This window hides a depth camera that works in infrared, and closes the opening it looks through. The opening is in a 3 mm panel, curved about an upright axis with an outside radius of 202 mm. Seen from the front it is a smile: two arcs through tips 142 mm apart, the upper sagging 4 mm and the lower 46 mm, with tips rounded to 1.5 mm. It has this size 180 mm in front of the axis and widens outward by 1 degree.

The camera's face is 160 mm from the axis, 24 mm below the line of the tips. A sliding door passes between camera and panel, with its outer face at a radius of 196 mm. Guests touch the window and cleaners wipe it. Yearly need: 2,000.

The window has to look black and still pass infrared, so it is moulded in a polycarbonate tinted for that.

The pane fills the opening and ends at the panel's own radius of 202 mm, so there is no step to catch a cloth. The opening's draft alone would leave a gap round it of nearly 0.4 mm in the middle, but of only 0.1 mm at the tips, where the curved panel lies closer to the plane from which the draft starts. Each of the two mouldings can vary by 0.2 to 0.3 mm over this width, and together they can take up to 0.3 mm from the gap at each tip, so a pane with the opening's own outline could jam there. The pane's outline is therefore 0.2 mm smaller all round, which leaves a gap of 0.3 mm at the tips and of nearly 0.6 mm in the middle.

A flange reaches 4 mm past the opening's outline and is bonded to the panel's back. A push from outside would load that bond in peel, so the flange runs all the way round. The door limits its thickness. The panel's back is at 199 mm and the door at 196, so a flange of 1.45 mm leaves 1.55 mm of running gap. The pane's back is level with the flange's, which makes the pane 4.45 mm thick.

The model, in build123d:

```python
"""Crescent window. The panel's axis is z and the outside faces -y. Heights count from the floor, so the tips lie at z = 456."""

from build123d import *

WALL = 3
FAR = 1200  # reach of cutting bodies
NECK_R = 202  # outside of the panel
CRESCENT_W, CRESCENT_TIP_Z, CRESCENT_TOP_Z, CRESCENT_LOW_Z, PANE_FLANGE, PANE_Y = 142, 456, 452, 410, 1.45, -180
PANE_PLAY = 0.2  # all round the pane, on top of what the opening's draft gives
BELOW = (Align.CENTER, Align.CENTER, Align.MAX)


def front_plane(y):
    """Sketches on it read x, z; it faces outward, to -y."""
    return Plane.XZ.offset(-y)


def crescent_radius(z):
    sag = CRESCENT_TIP_Z - z
    return CRESCENT_W ** 2 / (8 * sag) + sag / 2


def crescent(grow=0):
    """Between two arcs through its tips."""
    with BuildSketch() as smile:
        for z, more, mode in ((CRESCENT_LOW_Z, grow, Mode.ADD), (CRESCENT_TOP_Z, -grow, Mode.SUBTRACT)):
            r = crescent_radius(z)
            with Locations((0, z + r)):
                Circle(r + more, mode=mode)
        fillet(smile.vertices(), 1.5 + grow)
    return smile.sketch.face()


def crescent_window_forms():
    def drum(r):
        return Solid.make_cylinder(r, FAR)

    with BuildPart() as pane:
        extrude(front_plane(PANE_Y) * crescent(-PANE_PLAY), 40)
        add(drum(NECK_R), mode=Mode.INTERSECT)
    with BuildPart() as skin:  # the flange is bonded behind the panel
        extrude(front_plane(-175) * crescent(4), 40)
        add(drum(NECK_R - WALL), mode=Mode.INTERSECT)
        add(pane.part)
    return skin.part, drum(NECK_R - WALL - PANE_FLANGE)


forms = crescent_window_forms()
holes = ()

skin, room = forms
with BuildPart() as piece:
    add(skin)
    add(room, mode=Mode.SUBTRACT)
    for place, d in holes:
        with Locations(place * Pos(0, 0, 1)):
            Cylinder(d / 2, 5.5, align=BELOW, mode=Mode.SUBTRACT)

result = piece.part
```
